Each driven wheel of a 10 kg table robot needs a housing that carries its axle and its gearmotor. Measure outward along the axle from the gearhead's face. The 32 mm gearhead has a 14 mm pilot, 2 mm long, and two M3 threads 13 mm above and below the axis. The wheel is 60 mm in diameter over a 12 mm tyre that starts at 11.8 mm; its hub runs from 11.25 to 28.75 mm. Four 6.5 mm holes go through the wheel, 13 mm from the axis, and two at a time line up with the gearhead's threads. It turns on two flanged bearings, 8 x 16 x 5 mm with flanges of 18 x 1.1 mm.

The housing stands on a base plate 22 mm below the axis, which will be drilled and slotted to suit. A moving neighbour begins at 39 mm. Expect 50 N on the wheel and 1 N m peak motor torque, indoors. Two are needed a year.

Bearings and motor must share one axis, so I mill the housing from a single aluminium block and bore both bearing seats and the pilot in line. At two pieces, a casting pattern would never pay.

Two walls, 10 and 8 mm thick, stand either side of a 20 mm gap: 17.5 mm of hub, two 1.1 mm flanges and 0.15 mm of play at each end. The bearings enter from the gap and stop on their flanges. The load falls between them, so the motor shaft does not have to carry it.

Low ties 5 mm high join the walls before and behind the wheel. The 53 mm opening between them clears the tyre, which is 49 mm long at that height. Holes of 6.5 mm through the outer wall let a driver reach the gearhead screws; each takes 1 / 0.026 = 38 N at peak torque. Two M3 threads hold the inner wall to the base and an M4 stud the outer one. The box ends at 38 mm.

The part in CadQuery (millimetres):

```python
"""Wheel box. Two walls, tied at the foot before and behind the wheel; about the axle, x from the gearhead's face."""

import cadquery as cq

CUTTER_R = 3.3  # milled inside corners
PITCH = {2: 0.4, 2.5: 0.45, 3: 0.5, 4: 0.7, 5: 0.8}
CLEAR = {2: 2.4, 2.5: 2.9, 3: 3.4, 4: 4.5, 5: 5.5}
BASE_TOP = 8
WHEEL_D = 60
AXLE_Z = WHEEL_D / 2
BOX_LENGTH = 38
BOX_HALF = 32
BOX_TOP = 19
BOX_WALL = 10
BOX_GAP = 20
BOX_TIE = 5
BOX_SCREWS, BOX_BOLT = [(5, y) for y in (-24, 24)], (34, 12)
WHEEL_SEAT = 16.02
GEARHEAD_SCREW = 13
GEARHEAD_PILOT = 14
AXLE_START = 5.5


def both(points):
    """A whole outline from its right half, which runs from front to rear."""
    return [*points, *((-x, y) for x, y in reversed(points))]


def tap(d, depth, place):
    """A blind thread, with the tap drill's run-out and point under it."""
    core, floor = (d - PITCH[d]) / 2, depth + 3 * PITCH[d]
    return (
        cq.Workplane("XZ", origin=place)
        .polyline([(0, 0), (d / 2, 0), (d / 2, depth), (core, depth), (core, floor), (0, floor + 0.6 * core)])
        .close()
        .revolve(360, (0, 0), (0, 1))
    )


foot = BASE_TOP - AXLE_Z
outside = cq.Workplane("YZ", origin=(BOX_LENGTH, 0, 0))
top = cq.Workplane("XY", origin=(0, 0, BOX_TOP))

gap = (
    cq.Workplane("XY", origin=(BOX_WALL, 0, foot + BOX_TIE))
    .box(BOX_GAP, 2 * BOX_HALF, BOX_TOP - foot - BOX_TIE, centered=(False, True, False))
)
opening = (
    cq.Workplane("XY", origin=(BOX_WALL + BOX_GAP / 2, 0, foot))
    .rect(BOX_GAP, 53)
    .extrude(BOX_TIE)
    .edges("|Z")
    .fillet(CUTTER_R)
)

box = (
    cq.Workplane("YZ")
    .polyline(both([(BOX_HALF, foot), (BOX_HALF, foot + BOX_TIE), (17, BOX_TOP)]))
    .close()
    .extrude(BOX_LENGTH)
    .cut(gap)
    .cut(opening)
    # both seats and the gearhead's pilot, in line; the bearings stop on their flanges
    .copyWorkplane(outside)
    .cboreHole(GEARHEAD_PILOT, WHEEL_SEAT, BOX_LENGTH - AXLE_START)
    .copyWorkplane(outside)
    .pushPoints([(0, -GEARHEAD_SCREW), (0, GEARHEAD_SCREW)])
    .cboreHole(CLEAR[3], 6.5, BOX_LENGTH - BOX_WALL + 3.5)
    .copyWorkplane(top)
    .pushPoints([BOX_BOLT])
    .hole(CLEAR[4])
)
for x, y in BOX_SCREWS:
    box = box.cut(tap(3, 9, (x, y, foot)))

result = box
```
